We need the load-spreading layer inside the left hip pad of a worn belt. Two studs, 6 mm across and one 60 mm above the other, bring in the belt's pull: 200 N together, forward and rearward. Their flat 12 mm heads bear on your inner face. The pull leaves through 50 mm webbing, sewn on from 23 mm forward of the studs, with its middle 55 mm above the lower stud.

Your outer face lies against a cloth cover curved to 164.3 mm radius about an upright axis; a foam cushion is bonded inside. The cover, patches and webbing are all stitched through this part.

Measured from the lower stud, stay within 100 mm rearward, where a hard plate begins, 50 forward, 40 below and 95 above. At the front end, go no more than 10 mm below the stud, to leave the thigh free. Sweat and daily flexing. 500 a year.

Cloth alone would pucker round two small studs, so the pull needs a sheet that is stiff in its plane yet can be sewn. I choose 2 mm ABS. The webbing pulls 55 mm above the lower stud, so the upper one takes most of the load: 200 × 55 / 60 = 183 N. It bears on the sheet with 183 / (6 × 2) = 15 MPa, which is low for ABS that yields at about 40 MPa, and a heavy needle still goes through.

The part is cut flat by laser and formed hot to one radius, so it needs no mould with a cavity. The two holes are 6.4 mm, which lets the 6 mm studs drop in.

The sheet reaches 83 mm behind the studs and 47 in front, so the first 24 mm of the webbing can be sewn to it. It is about 121 mm high. Its lower edge climbs toward the front, to 5 mm below the lower stud, for the thigh. Corners are rounded to 20 mm so that none digs through the cushion.

The part in CadQuery (millimetres):

```python
"""Left hip stiffener, in the belt's frame: x forward, y to the wearer's left, z up.

The lower stud passes through its outer face at (23.7, 194.2, 66.7).
"""

import math
import cadquery as cq

WEB = 1.2  # thickness of webbing
BELT_X, BELT_BACK, BELT_R = 18, 60, 165
RATCHET_Z = 50
STRAP_PITCH = 60
RATCHET_BASE = 2
LADDER_T = 2.6
LADDER_R = BELT_R + RATCHET_BASE + LADDER_T / 2
LADDER_RISE_FROM = 56
LADDER_SLOPE = 9
STUD_ANGLE = 92
STUD_D = 6
HIP_FACE = BELT_R + RATCHET_BASE - WEB
HIP_SHELL_T = 1.5
STIFFENER_T = 2
HIP_PAD_OUTLINE = [(-84, 136), (14, 156), (48, 155), (48, 62), (-44, 34), (-84, 42)]  # along the belt from the studs, height

OUTER_R = HIP_FACE - HIP_SHELL_T
INNER_R = OUTER_R - STIFFENER_T
MIDDLE_R = OUTER_R - STIFFENER_T / 2  # the flat pattern keeps its length here


def polar(r, angle, about=(0, 0)):
    return about[0] + r * math.cos(math.radians(angle)), about[1] + r * math.sin(math.radians(angle))


def on_belt(s, r):
    """The plan position at radius r, a length s forward of the studs."""
    return polar(r, 180 - STUD_ANGLE - math.degrees(s / MIDDLE_R), (BELT_X, BELT_BACK / 2))


def ladder_z(angle):
    """How far a toothed strap has risen from its ratchet."""
    return max(LADDER_R * math.radians(angle - LADDER_RISE_FROM), 0) * math.tan(math.radians(LADDER_SLOPE))


def rolled_wall(edge):
    """The radial wall through the sheet along an edge of the flat pattern."""
    count = max(int(edge.Length() / 2), 12)
    points = [edge.positionAt(k / count) for k in range(count + 1)]
    rails = [
        cq.Edge.makeSpline(
            [cq.Vector(*on_belt(p.x, r), p.y) for p in points],
            parameters=[float(k) for k in range(count + 1)],
        )
        for r in (INNER_R - 0.05, OUTER_R + 0.05)
    ]
    return cq.Face.makeRuledSurface(*rails)


# flat pattern: x along the belt from the studs, y up
corners = [cq.Vector(s * MIDDLE_R / HIP_FACE, z, 0) for s, z in HIP_PAD_OUTLINE]
outline = cq.Wire.makePolygon(corners, close=True)
outline = outline.fillet2D(20, outline.Vertices())
stud_holes = [
    cq.Edge.makeCircle(STUD_D / 2 + 0.2, cq.Vector(0, RATCHET_Z + k * STRAP_PITCH + ladder_z(STUD_ANGLE), 0))
    for k in (0, 1)
]

# curved blank, a little larger than the pattern
rim = 1
start = min(c.x for c in corners) - rim
end = max(c.x for c in corners) + rim
bottom = min(c.y for c in corners) - rim
top = max(c.y for c in corners) + rim
middle = (start + end) / 2

blank = (
    cq.Workplane("XY", origin=(0, 0, bottom))
    .moveTo(*on_belt(start, INNER_R))
    .threePointArc(on_belt(middle, INNER_R), on_belt(end, INNER_R))
    .lineTo(*on_belt(end, OUTER_R))
    .threePointArc(on_belt(middle, OUTER_R), on_belt(start, OUTER_R))
    .close()
    .extrude(top - bottom)
)

# trim to the outline, then cut the stud holes; the stiffener is always the largest piece
stiffener = blank.val()
knives = [cq.Shell.makeShell([rolled_wall(edge) for edge in outline.Edges()])]
knives += [rolled_wall(hole) for hole in stud_holes]
for knife in knives:
    stiffener = max(stiffener.split(knife).Solids(), key=lambda s: s.Volume())

result = cq.Workplane(obj=stiffener)
```
